Each of an aircraft's three wheels runs on two 5 x 11 x 5 mm ball bearings, pressed flush into the ends of a 26 mm wide hub. A 5 mm bolt clamps the inner rings between the fork's arms. Something must pass that clamping force from one inner ring to the other, without loading the balls sideways or touching the turning hub. The inner rings' faces are 6.9 mm across, the shields beside them are sunk 0.3 mm, and the hub's bore between the bearings is 9.4 mm. Nine are needed a year.

The length follows from the hub: 26 mm less two 5 mm bearings leaves 16 mm. With that length the bolt can be tight while the wheel still turns freely, because the force runs straight through the inner rings.

I turn the spacer from aluminium bar as a plain sleeve, so both ends can be faced square. Its 5.1 mm bore slides over the bolt. The 7 mm outside diameter covers the whole face of the inner ring; the shield is sunk, so the spacer does not rub on it. Around the sleeve, 1.2 mm remains to the hub. Tumbling takes off the burrs that could hold a ring out of square.

CAD program (FreeCAD, mm):

```python
"""Inner spacer."""

import FreeCAD as App
import Part
from FreeCAD import Vector

BEARING_WIDTH = 5
HUB_W = 26
SPACER_D = 7
SPACER_BORE = 5.1
INNER_SPACER = HUB_W - 2 * BEARING_WIDTH


def make_inner_spacer():
    outside = Part.makeCylinder(SPACER_D / 2, INNER_SPACER)
    bore = Part.makeCylinder(SPACER_BORE / 2, INNER_SPACER)
    return outside.cut(bore)


result = make_inner_spacer()
Part.show(result)
```
